This part is the roof and long walls of a 24 kV outdoor breaker's earthed box, which carries three resin poles. Millimetres: x from mid-length, y from the centre plane (front negative), z from the cross-arm.

- End plates: 982 apart.
- Roof, z 209: poles at x 0, ±380, each four M10 on a 116 square round a 40 collar, pulled by 500 N 646 higher; M8 at x 160, 240, y ±78.
- Front, y -112.5: spigots of 24 at x/z -345/156, -163/133, 200/95, and 20 at -204/154; socket of 36 at 381/139, M4 on a 43 square.
- Rear, y 112.5: M25 glands at the poles' x, z 100; arms earthed through their seats, M10 at x ±468, z 100 and 170.
- A mechanism reaching y -101 enters from below, between cover rims 16 wide.
- Rain must run off below the cover gasket, z 31.5.
- 600 a year.

Most of this part is holes that must agree with each other, so all are laser cut in one flat blank of 2.5 mm S235, which then gets six bends. Roof and walls have no seam for rain, and 600 a year don't pay for a press tool.

The skirts flare by 8 mm a side. Their inner faces stand at y ±118, so 16 mm rims leave ±102 and the mechanism, at 101, passes; straight walls would leave ±94. The skirts end at z 25, 6.5 mm below the gasket, and rain drips off there.

A pull on a pole gives 500 N × 0.646 m = 323 N m, or 323 / (2 × 0.116) = 1.4 kN on each of the two bolts in tension. Holes of 46 mm leave 3 mm round the poles' collars.

Powder coat goes on after welding, except where the arms seat and earth.

The part in FreeCAD (millimetres):

```python
"""Box shell."""

import math
import FreeCAD as App
import Part
from FreeCAD import Vector


def polar(centre, radius, angle):
    return (centre[0] + radius * math.cos(math.radians(angle)), centre[1] + radius * math.sin(math.radians(angle)))


def heading(start, end):
    return math.degrees(math.atan2(end[1] - start[1], end[0] - start[0]))


def swung(point, angle, pivot=(0, 0)):
    """The point, turned by that angle about the origin and then shifted by the pivot's coordinates."""
    return polar(pivot, math.hypot(*point), heading((0, 0), point) + angle)


def corners(width, height):
    return [(u * width / 2, v * height / 2) for u in (-1, 1) for v in (-1, 1)]


SIDES = (-1, 1)
CLEAR = {3: 3.4, 4: 4.5, 5: 5.5, 6: 6.6, 8: 9, 10: 11, 12: 13}
SLIP = 0.2
BOX_L, BOX_D, BOX_H, WALL, END_T = 990, 225, 209, 2.5, 4
SKIRT_OUT, SKIRT_TOP, SKIRT_KNEE, SKIRT_LOW = 8, 69, 55, 25
REAR = BOX_D / 2
END = BOX_L / 2
INNER_L = BOX_L - 2 * END_T
BOSS_GRID = (80, 156)
SOCKET_AT = (381, 139)
SOCKET_GRID = 43
SOCKET_HOLE = 37
GLAND_Z, GLAND_D = 100, 25
SWITCH_AXIS, FLAG_AXIS, CAM_AXIS, STATE_AXIS = (-345, 156), (-204, 154), (-163, 133), (200, 95)
BUSH_SPIGOT = 20
BOSS_SPIGOT = 24
POLE_PITCH = 380
POLES = (-POLE_PITCH, 0, POLE_PITCH)
POLE_BOLTS = 116
HEAD_BUSH_COLLAR = (40, 20)
ARM_BOLT_IN = 27
ARM_BOLTS_Z = (100, 170)


def outline(points):
    """A polygon in the YZ plane; a third number in a point rounds that corner."""
    places = [Vector(0, p[0], p[1]) for p in points]
    edges, ends = [], []
    for i, p in enumerate(places):
        if len(points[i]) < 3:
            ends.append((p, p))
            continue
        radius = points[i][2]
        before = (places[i - 1] - p).normalize()
        after = (places[(i + 1) % len(places)] - p).normalize()
        half_angle = before.getAngle(after) / 2
        reach = radius / math.tan(half_angle)
        middle = p + (before + after).normalize() * (radius / math.sin(half_angle) - radius)
        ends.append((p + before * reach, p + after * reach, middle))
    for i, end in enumerate(ends):
        if len(end) == 3:
            edges.append(Part.Arc(end[0], end[2], end[1]).toShape())
        edges.append(Part.LineSegment(end[1], ends[(i + 1) % len(ends)][0]).toShape())
    return Part.Face(Part.Wire(edges))


def folded(line, t):
    """The section of sheet bent along that middle line, with an inside radius of one thickness."""
    ways = [heading(a, b) for a, b in zip(line, line[1:])]
    faces = {s: [] for s in SIDES}
    for point, before, after in zip(line, [ways[0], *ways], [*ways, ways[-1]]):
        turn = (after - before + 180) % 360 - 180
        for s in SIDES:
            corner = polar(point, s * t / 2 / math.cos(math.radians(turn / 2)), before + turn / 2 + 90)
            faces[s].append((*corner, t if s * turn > 0 else 2 * t) if abs(turn) > 1e-6 else corner)
    return outline(faces[1] + faces[-1][::-1])


def top_holes(d, places):
    return [Part.makeCylinder(d / 2, 2 * BOX_H, Vector(x, y, 0)) for x, y in places]


def wall_holes(d, places, way):
    """Holes through the front wall (way -1) or the rear wall (way 1)."""
    return [Part.makeCylinder(d / 2, BOX_D, Vector(x, 0, z), Vector(0, way, 0)) for x, z in places]


BOSSES = [(STATE_AXIS[0] + u, v) for u, v in corners(*BOSS_GRID)]
BUSHED = [SWITCH_AXIS, CAM_AXIS, STATE_AXIS]
SOCKET_SCREWS = [swung(p, 0, SOCKET_AT) for p in corners(SOCKET_GRID, SOCKET_GRID)]
ARM_BOLTS = [(s * (END - ARM_BOLT_IN), z) for s in SIDES for z in ARM_BOLTS_Z]
FOOT_INSERTS = corners(POLE_BOLTS, POLE_BOLTS)

side, skirt, top = REAR - WALL / 2, REAR + SKIRT_OUT - WALL / 2, BOX_H - WALL / 2
half = [(side, top), (side, SKIRT_TOP), (skirt, SKIRT_KNEE), (skirt, SKIRT_LOW)]
section = folded([(-y, z) for y, z in half[::-1]] + half, WALL)
shell = section.translated(Vector(-INNER_L / 2, 0, 0)).extrude(Vector(INNER_L, 0, 0))
shell = shell.cut(top_holes(HEAD_BUSH_COLLAR[0] + 6, [(x, 0) for x in POLES]))
shell = shell.cut(top_holes(CLEAR[10], [(x + u, v) for x in POLES for u, v in FOOT_INSERTS]))
shell = shell.cut(top_holes(CLEAR[8], BOSSES))
for d, places in ((BUSH_SPIGOT + SLIP, [FLAG_AXIS]), (BOSS_SPIGOT + SLIP, BUSHED), (SOCKET_HOLE, [SOCKET_AT]), (CLEAR[4], SOCKET_SCREWS)):
    shell = shell.cut(wall_holes(d, places, -1))
shell = shell.cut(wall_holes(GLAND_D + 0.3, [(x, GLAND_Z) for x in POLES], 1))  # gland holes M25
shell = shell.cut(wall_holes(CLEAR[10], ARM_BOLTS, 1))

result = shell
Part.show(result)
```
